Lower deck of a 350 g racing quadcopter, 2,000 a year, cheap to replace after crashes. From its centre, nose at −x: motors at (±55, ±65.5) with four M2 screws on a 12 mm circle, along x and y, a 4 mm shaft clip to reach from below, 2.7 N of lift and 101.6 mm propellers to guard; M2 posts 55 from each motor at −45, 0, 45, 90 and 135 degrees from outward x towards outward y, at (0, ±65.5), (±27.5, ±14.5) and (±83, ±14.5). Boards take M3 on a 30.5 square, a 20 mm strap at x = 0 holds the pack below, 2.5 mm ties hold a 20 mm wide transmitter at x = 42 and a plug 8 mm wide by its grip, centred at (58, −21.4), and a camera plate's foot, 7 × 1.5, leaning back 0 to 15 degrees, has its rear edge at x = −80.75.

Crash replacement calls for a cheap flat part, so this is 1.5 mm phenolic laminate, drilled and routed in one set-up.

Four rings of 59 mm radius put the edge 8.2 mm outside the blade tips. Petal-shaped windows let the wash through and leave four diagonal struts to each motor, 10 mm wide at the waist. Even if one strut took the whole 2.7 N, its worst section, 11 mm wide and 36 mm from the motor's axis, would see 2.7 × 36 / 4.1 = 24 MPa, about a quarter of the laminate's bending strength.

The body strip is 43 mm wide. The triangular windows beside it pass the strap. A 6 mm hole under each motor gives access to the shaft clip, and small slots take the ties.

The camera slot is 2.15 mm wide: the foot needs 1.95 mm across its range of lean, plus 0.2 mm of play. Window corners have radii of at least 1 mm for the router bit.

The part in build123d (millimetres):

```python
"""Bottom plate."""

import math
from build123d import *

BOTTOM_T = 1.5
MOTOR_X, MOTOR_Y = 55, 65.5
RING_R, OPENING_R = 59, 48
NOSE_R, WAIST_R = 30, 3  # blends between the rings: at nose and tail, and at the sides
POST_CIRCLE_R, POST_ANGLES = 55, (-45, 0, 45, 90, 135)
BODY_POST_X, BODY_POST_Y = (27.5, 83), 14.5
M2_CLEAR, M3_CLEAR = 2.2, 3.2
CORNER_R = 1  # least inside radius, a little over the router bit's
BOTTOM_STRIP_W = 43
STRUT_W, STRUT_WAIST_AT, STRUT_SIDE_R = 10, 29, 48
PETAL_TIP_R, PETAL_CORNER_R = 8, 3
PLUG_SLOT_X, PLUG_SLOT_Y, PLUG_SLOT_L, PLUG_SLOT_W = 58, 16.5, 14, 2.5  # one each side; the supply plug is tied through the left one
TIE_X, TIE_SLOT_Y, TIE_SLOT_L, TIE_SLOT_W = 42, 10.6, 5, 2
CLIP_HOLE_D = 6  # under each motor's shaft
QUARTERS = ((-1, -1), (-1, 1), (1, 1), (1, -1))
TAB_SLOT_X, TILT = -81.5, 7.5  # middle of the camera plate's foot when upright, and the step from one lean to the next
PIVOT_X = TAB_SLOT_X + BOTTOM_T / 2  # the foot rocks on the rear edge of its slot
TAB_SLOT_LENGTHS, TAB_PLAY = (11.5, 11.5, 7.2), 0.2  # of the lengths only their number counts here, one for each lean; the play is that of the foot in its slot
FOOT_SLOT_L = 8.5
MOTOR_PCD = 12
STACK_PITCH = 30.5
MOTORS = [(sx * MOTOR_X, sy * MOTOR_Y) for sx, sy in QUARTERS]
RING_POSTS = [(sx * (MOTOR_X + POST_CIRCLE_R * math.cos(math.radians(a))), sy * (MOTOR_Y + POST_CIRCLE_R * math.sin(math.radians(a))))
              for sx, sy in QUARTERS for a in POST_ANGLES]
POSTS = RING_POSTS + [(0, -MOTOR_Y), (0, MOTOR_Y)] + [(sx * x, sy * BODY_POST_Y) for sx, sy in QUARTERS for x in BODY_POST_X]
STACK_HOLES = [(sx * STACK_PITCH / 2, sy * STACK_PITCH / 2) for sx, sy in QUARTERS]
TILTS = [math.radians(k * TILT) for k in range(len(TAB_SLOT_LENGTHS))]


def cage_outline():
    """Four rings, blended into each other: the plate's edge."""
    motor = Vector(MOTOR_X, MOTOR_Y)
    nose = Vector(MOTOR_X + math.sqrt((RING_R + NOSE_R) ** 2 - MOTOR_Y ** 2), 0)
    waist = Vector(0, MOTOR_Y + math.sqrt((RING_R + WAIST_R) ** 2 - MOTOR_X ** 2))
    at_nose, at_waist = (motor + (centre - motor).normalized() * RING_R for centre in (nose, waist))
    with BuildSketch() as outline:
        with BuildLine():
            ThreePointArc(at_nose, motor + Vector(0, RING_R), at_waist)
            mirror(about=Plane.XZ)
            ThreePointArc(at_nose, nose - Vector(NOSE_R, 0), (at_nose.X, -at_nose.Y))
            mirror(about=Plane.YZ)
            for side in (1, -1):
                ThreePointArc((at_waist.X, side * at_waist.Y), (0, side * (waist.Y - WAIST_R)), (-at_waist.X, side * at_waist.Y))
        make_face()
    return outline.sketch


def gusset_window(strip_width):
    """The three-cornered gap between two rings and the body strip, on the +y side."""
    with BuildSketch() as window:
        with Locations((0, strip_width / 2)):
            Rectangle(MOTOR_X, MOTOR_Y - strip_width / 2, align=(Align.CENTER, Align.MIN))
        with Locations(Location((-MOTOR_X, MOTOR_Y), 90), Location((MOTOR_X, MOTOR_Y), 90)):
            Circle(RING_R, mode=Mode.SUBTRACT)
        fillet(window.vertices(), CORNER_R)
    return window.sketch


def petal_window(reach):
    """The window between two waisted struts, pointing along +x from the motor's axis."""
    side = Vector(STRUT_WAIST_AT, -(STRUT_W / 2 + STRUT_SIDE_R)).rotate(Axis.Z, 45)
    with BuildSketch() as window:
        with Locations(Rot(Z=180)):
            Circle(reach)
        for y in (side.Y, -side.Y):
            with Locations((side.X, y)):
                Circle(STRUT_SIDE_R, mode=Mode.INTERSECT)
        fillet(window.vertices().group_by(Axis.X)[-1], PETAL_CORNER_R)
        fillet(window.vertices().sort_by(Axis.X)[0], PETAL_TIP_R)
    return window.sketch


INNER_PETAL_R = MOTOR_Y - BOTTOM_STRIP_W / 2
PETALS = [(x, y, turn, INNER_PETAL_R if turn == 180 + math.copysign(90, y) else OPENING_R) for x, y in MOTORS for turn in (0, 90, 180, 270)]


def tenon_slot(length, front, rear):
    """A cross slot for the camera plate; front and rear are the tenon's reach in it, from the pivot."""
    with BuildSketch() as slot:
        with Locations((PIVOT_X + (front + rear) / 2, 0)):
            SlotOverall(length, rear - front + TAB_PLAY, rotation=90)
    return slot.sketch


def foot_slot():
    return tenon_slot(FOOT_SLOT_L, -BOTTOM_T * (1 / math.cos(TILTS[-1]) + math.tan(TILTS[-1])), 0)


outline, gusset, foot = cage_outline(), gusset_window(BOTTOM_STRIP_W), foot_slot()
petal = {reach: petal_window(reach) for reach in (OPENING_R, INNER_PETAL_R)}
with BuildPart() as plate:
    with BuildSketch():
        add(outline)
        for x, y, turn, reach in PETALS:
            with Locations(Location((x, y), turn)):
                add(petal[reach], mode=Mode.SUBTRACT)
        with PolarLocations(0, 2):
            add(gusset, mode=Mode.SUBTRACT)
        with Locations((PLUG_SLOT_X, PLUG_SLOT_Y), (PLUG_SLOT_X, -PLUG_SLOT_Y)):
            SlotOverall(PLUG_SLOT_L, PLUG_SLOT_W, mode=Mode.SUBTRACT)
        with Locations((TIE_X, TIE_SLOT_Y), (TIE_X, -TIE_SLOT_Y)):
            SlotOverall(TIE_SLOT_L, TIE_SLOT_W, mode=Mode.SUBTRACT)
        add(foot, mode=Mode.SUBTRACT)  # for the camera plate
    extrude(amount=BOTTOM_T)
    with Locations(*POSTS):
        Hole(M2_CLEAR / 2)
    with Locations(*MOTORS):
        Hole(CLIP_HOLE_D / 2)
        with PolarLocations(MOTOR_PCD / 2, 4):
            Hole(M2_CLEAR / 2)
    with Locations(*STACK_HOLES):
        Hole(M3_CLEAR / 2)

result = plate.part
```
